Design the grip by which one person lifts one side of a 50 kg robot, in gloves and often in the rain. It stands on a flat upright plate. Two M5 screws come through the plate from behind, 112 mm apart on a level line, and reach 9 mm beyond its face. The pull is upward, along the plate: 250 N steady and 500 N in a jerk. Nothing may stand more than 63 mm out from the plate, so that the grip never becomes the robot's widest point. Each robot has two, so 60 a year.

A gloved hand needs about 100 mm of width and 45 mm of depth. One 10 mm rod bent to a U gives 102 mm between the legs and 48 mm behind the bar, and stands 58 mm out, inside the 63 mm allowed.

The upward pull bends both legs at their feet. In a jerk each takes 250 N × 53 mm = 13 N m. The foot is weakened by its screw hole to a section modulus of 92 mm³, so it sees 144 MPa. Stainless 304 carries that, bends cold and needs no paint that gloves would wear off.

The bends have a 15 mm centreline radius, one and a half times the rod. Each end is cut square and tapped M5, 12 mm deep, so the screws don't bottom. At the plate, one screw alone holds each foot down against the 13 N m. The foot bears near its upper rim, about 3.3 mm from the screw's axis, so a jerk pulls the screw with about 4 kN. A stainless M5 of grade A2-70 yields at 6.4 kN and holds; one of A2-50 yields at 3 kN and must not be used. No welded feet are needed.

The model, in build123d:

```python
"""Handle. The upright plate's face is z = 0 here; z points out from it, and y up."""

from build123d import *

MIDDLE = [(0, 0)]
HANDLE_SCREWS = [(-56, 39), (56, 39)]
HANDLE_D, HANDLE_H, HANDLE_R = 10, 53, 15
CUT = Mode.SUBTRACT
UNDER = (Align.CENTER, Align.CENTER, Align.MAX)
FACING = {"+Z": Rot(0, 0, 0), "-Z": Rot(180, 0, 0), "+X": Rot(0, 90, 0), "-X": Rot(0, -90, 0), "+Y": Rot(-90, 0, 0), "-Y": Rot(90, 0, 0)}


def spots(side, level, points=MIDDLE):
    """Places on the face that looks toward side at this level; the points give the two other coordinates."""
    k = "XYZ".index(side[1])
    return [Pos(*p[:k], level, *p[k:]) * FACING[side] for p in points]


def drill(places, d, depth):
    with Locations(*places):
        Cylinder(d / 2, depth, align=UNDER, mode=CUT)


x = HANDLE_SCREWS[1][0]
with BuildPart() as p:
    with BuildLine(Plane.XZ):
        FilletPolyline((-x, 0), (-x, HANDLE_H), (x, HANDLE_H), (x, 0), radius=HANDLE_R)
    with BuildSketch(), Locations((-x, 0)):
        Circle(HANDLE_D / 2)
    sweep()
    drill(spots("-Z", 0, [(-x, 0), (x, 0)]), 5, 12)

result = p.part
```
